Juice squirts sideways from the slotted basket of a fruit press. A jacket round the basket stops it and lets it run down into the tray.

Heights are from the tray's gutter.

- Basket: 253.6 mm outside, 315 mm high, standing in the gutter.
- Gutter: flat from 125.5 to 149 mm from the axis, then a sloping wall. The jacket stands loose in it, and may be pushed off centre.
- Drain: a 19 mm hole in the gutter, 138 mm in front of the axis. Juice caught inside the jacket must always get out.
- Headroom: with the press wound up, 343 mm. The jacket must rise 24 mm to pass the tray's rim.
- No load but handling; it is lifted by its top edge with bare hands.
- It is the most visible surface of the press, and must wash clean.
- Keep it light. 3,000 a year.

Nothing presses on the jacket, so the sheet can be thin: 0.5 mm stainless 304, about 1.1 kg. So large a shell would be floppy, so two round beads, 16 mm wide and 2.5 high, run round it near the bottom and the top. They are shallow enough to wipe clean.

The bore of 274 mm leaves 10 mm round the basket for juice to fall. The height matches the basket's 315 mm. Raised by 24 it needs 339 mm, inside the 343 available.

A loose shell standing flat would dam the juice wherever its edge missed the drain. Two arches in the lower edge, 30 mm wide and 4 high, at front and back, let it through wherever the jacket stands.

The top edge is rolled outwards into a small hem, so the palms meet a round bend. Cut edges can still reach the hands: the hem's own faces down 3.5 mm below the top, where the fingers lift, and the lower edge is bare. Left square, on 0.5 mm sheet, both could cut. So they are deburred and rounded to 0.2 mm radius on each side, which leaves a flat of 0.1 between, before the blank is rolled. The arches' edges are rounded with them, though the model shows those square.

The blank is laser cut, rounded along its top and lower edges, rolled, seam welded and polished while still plain. Beads and hem are then rolled in over a protective film, which needs no press tool.

The model, in OpenSCAD:

```openscad
// Jacket. Two stiffening beads, a hemmed top edge and two arches; its welded seam lies on +x.

$fn = 96;
JACKET_FN = 360; // facets around the jacket

JACKET_BORE = 274;
JACKET_H = 315;
JACKET_T = 0.5;
BEAD_W = 16;
BEAD_H = 2.5;
BEAD_HEIGHTS = [38, 286];
HEM_R = 0.75; // hem along the top edge
HEM_L = 2.5;
EDGE_R = 0.2; // rounds the hem's cut edge and the lower edge, which hands can reach
ARCH_W = 30; // let the juice under the lower edge wherever the jacket stands
ARCH_H = 4;
ARCH_R = 3;

r = (JACKET_BORE + JACKET_T) / 2;
hem_z = JACKET_H - HEM_R - JACKET_T / 2;
half_t = JACKET_T / 2;

// each bead is three tangent arcs of one radius, which meet at half its height
bead_x = BEAD_H / 2;
bead_z = BEAD_W / 4;
bead_r = (bead_x^2 + bead_z^2) / (2 * bead_x);
bead_a = asin(bead_z / bead_r);
bead_n = 6; // segments in each outer arc, half of those in the middle one

hem_x = r + 2 * HEM_R;

function arc(centre, radius, from, to, n) = [
    for (i = [0:n])
        let (a = from + (to - from) * i / n)
        centre + radius * [cos(a), sin(a)]
];

// one face of a bead, at side from the middle of the sheet; dir is 1 going up, -1 going down
function bead(z, side, dir) =
    let (mid_a = dir * bead_a * (1 - 1 / bead_n)) // the outer arcs hold the shared points
    concat(
        arc([r + bead_r, z - dir * BEAD_W / 2], bead_r - side, 180, 180 - dir * bead_a, bead_n),
        arc([r + BEAD_H - bead_r, z], bead_r + side, -mid_a, mid_a, 2 * bead_n - 2),
        arc([r + bead_r, z + dir * BEAD_W / 2], bead_r - side, 180 + dir * bead_a, 180, bead_n)
    );

module wall() {
    polygon(concat(
        // up the outside of the wall
        arc([r + half_t - EDGE_R, EDGE_R], EDGE_R, -90, 0, 4),
        [for (z = BEAD_HEIGHTS) each bead(z, half_t, 1)],

        // round the hem
        arc([r + HEM_R, hem_z], HEM_R - half_t, 180, 0, 16),
        arc([hem_x - half_t + EDGE_R, hem_z - HEM_L + EDGE_R], EDGE_R, 180, 270, 4),
        arc([hem_x + half_t - EDGE_R, hem_z - HEM_L + EDGE_R], EDGE_R, 270, 360, 4),
        arc([r + HEM_R, hem_z], HEM_R + half_t, 0, 180, 16),

        // down the inside
        [for (i = [len(BEAD_HEIGHTS) - 1:-1:0]) each bead(BEAD_HEIGHTS[i], -half_t, -1)],
        arc([r - half_t + EDGE_R, EDGE_R], EDGE_R, 180, 270, 4)
    ));
}

// the arches' edges are shown square; on the blank they are rounded to EDGE_R too
module arches() {
    rotate([90, 0, 90])
        linear_extrude(height = 2 * JACKET_BORE, center = true)
            offset(r = ARCH_R)
                square([ARCH_W - 2 * ARCH_R, 2 * ARCH_H - 2 * ARCH_R], center = true);
}

difference() {
    rotate_extrude($fn = JACKET_FN) wall();
    arches();
}
```
